The front axle of our robot rolls about its middle, and something has to end that roll softly at 8 degrees. Please design the post that carries the rubber.

It stands on the nose wall: aluminium, 10 mm thick, with a 16.2 mm hole, open to both sides. Measured out from the wall's front face, the axle's beam begins at 23 mm and runs on well past the post. At 8 degrees its flat face comes to 15 mm from the post's axis. On the left, a hardened lock plate 10 mm thick sits on the beam's rear face, so it begins at 13 mm. At 8 degrees its rounded corner comes to 22.4 mm from the post's axis.

The rubber is a bought sleeve, 30 mm outside, 21.4 mm bore and 30 mm long. It should cover the range from 18 to 48 mm.

When one wheel hits a kerb, the beam presses sideways with 8.7 kN, centred 35.5 mm from the wall. Expect mud, water and stones. Two per robot, 24 a year.

This is a short cantilever under a hard sideways blow, so it is one piece of 42CrMo4, turned and threaded from bar and nickel-plated against rust.

The pin is 22 mm thick, which stretches the 21.4 mm sleeve enough to grip. The load acts 17.5 mm from its root: 8,700 × 17.5 = 152 N m, or 146 MPa in bending.

A foot fills the first 18 mm from the wall: 42 mm in diameter as far as 11 mm, and 35 mm from there outward. It sets the sleeve's place and ends 5 mm short of the beam. It also spreads the moment over the soft aluminium. At the wall this is 309 N m, and with the foot's edge about 20.5 mm from the axis, the stud sees 15 kN.

The step is there for the left side. A foot of 42 mm all the way leaves the lock plate only 1.4 mm at 8 degrees, and once the beam has pressed 1.3 mm into the 4 mm of rubber, steel strikes steel. At 35 mm the plate clears it by 4.9 mm at 8 degrees, and still by 0.6 mm with the rubber pressed flat. The wide part ends 2 mm short of the plate, and the foot keeps its 42 mm at the wall.

The M16 stud is 31 mm long. Wall, washer and nut take 27.8 mm of that.

The part in build123d (millimetres):

```python
"""Stop post."""

import functools
import math
from build123d import *

STOP_POST_D = 22
STOP_FOOT = 18
STOP_STEP_D, STOP_STEP_Z = 35, 11  # the foot is narrower from here outward, to clear the lock plate
BUFFER_L = 30
STOP_STUD = 16


def outline(points, plane=Plane.XY, chamfers=False):
    """A closed outline. A third number is the corner's radius, or its chamfer."""
    corners = []
    for before, p, after in zip(points[-1:] + points[:-1], points, points[1:] + points[:1]):
        here, size = Vector(p[:2]), p[2] if len(p) > 2 else 0
        a, b = (Vector(before[:2]) - here).normalized(), (Vector(after[:2]) - here).normalized()
        half = math.radians(a.get_angle(b)) / 2
        back = size if chamfers else size / math.tan(half)
        crest = here + (a + b).normalized() * (size / math.sin(half) - size) if size and not chamfers else None
        corners.append((here + a * back, crest, here + b * back))
    with BuildSketch(plane) as sketch:
        with BuildLine():
            for (start, crest, end), following in zip(corners, corners[1:] + corners[:1]):
                if crest is not None:
                    ThreePointArc(start, crest, end)
                elif (end - start).length > 1e-6:
                    Line(start, end)
                if (following[0] - end).length > 1e-6:
                    Line(end, following[0])
        make_face()
    return sketch.sketch


def lathe(points):
    """The half section of a round piece: (diameter, z) or (diameter, z, chamfer)."""
    return outline([(p[0] / 2, *p[1:]) for p in points], Plane.XZ, chamfers=True)


@functools.cache
def make_stop_post():
    """Carries a rubber sleeve, on which the front axle's travel ends. Its stud passes through the nose wall."""
    end = STOP_FOOT + BUFFER_L
    with BuildPart() as post:
        revolve(lathe([(0, -31), (STOP_STUD, -31, 1.2), (STOP_STUD, 0), (42, 0, 0.5), (42, STOP_STEP_Z, 0.5), (STOP_STEP_D, STOP_STEP_Z), (STOP_STEP_D, STOP_FOOT, 2), (STOP_POST_D, STOP_FOOT), (STOP_POST_D, end, 1), (0, end)]), Axis.Z)
    return post.part


result = make_stop_post()
```
